- Shuts a cable slot in a motor housing's floor and holds the leads in place.
- The slot is 15 × 6 with round ends, through 3.7 of aluminium. Its long side lies across the radius, and its centre is 28.5 from the joint's axis.
- One slot passes three leads of 1.6, side by side; the other passes two of 0.7. The same part must serve both.
- The leads carry plugs, up to 11.5 × 5, and they are already through when this part goes in.
- A magnet ring turns behind the floor, 27.3 from the axis; no lead may touch it.
- A steel shield is fastened against the floor's rear face afterwards and covers the inner half of the slot. On the motor side, the winding's connection ring stands 0.7 off the floor, over the slot.
- Warm motor side, up to about 100 °C.
- 4,000 a year, two per joint.

The leads can't be threaded through a closed hole, because their plugs are on. So the grommet has a notch, open on one long side, and is pushed in round them.

That side faces outward. The notch is 5.1 wide, room for three 1.6 leads, and keeps them against the slot's outer edge. That edge is anodised aluminium, and left sharp it can cut their insulation and short them to the housing, so I ask the housing's designer to round it by 0.3 at both faces of the floor. Their inner side is then 29.85 from the axis, about 2.5 clear of the turning ring. The two thin leads lie loosely in the same notch; I accept that to keep one part for both slots.

Silicone stands the heat and is soft enough to hold by its own squeeze: the outline is 15.2 × 6.2, or 0.2 over the slot each way. At 3 thick it stays within the 3.7 floor. With one flat outline and no steps, it can be die-cut from sheet. Die-cutting varies by about ±0.3 at this thickness, so the smallest come out 0.1 under the slot and don't grip. They still can't leave it: the shield stops them behind, and the winding's ring in front lets them move 1.4 at most, with 2.3 still in the slot.

The model, in CadQuery:

```python
"""Grommet. The origin is the slot's centre, 28.5 from the joint's axis, on the floor's rear face; +X points outward and +Z to the motor."""

import cadquery as cq

SEAL_PRESS = 0.2
LEAD_SLOT_L = 15
LEAD_SLOT_W = 6
PHASE_LEAD_D = 1.6
LEAD_PITCH = 1.7
GROMMET_T = 3

lead_notch = (
    cq.Workplane("XY")
    .center(LEAD_SLOT_W / 2, 0)
    .rect(2 * LEAD_PITCH, 3 * LEAD_PITCH)
    .extrude(GROMMET_T)
    .edges("|Z")
    .fillet(PHASE_LEAD_D / 2)
)

grommet = (
    cq.Workplane("XY")
    .slot2D(LEAD_SLOT_L + SEAL_PRESS, LEAD_SLOT_W + SEAL_PRESS, 90)
    .extrude(GROMMET_T)
    .cut(lead_notch)
)

result = grommet
```
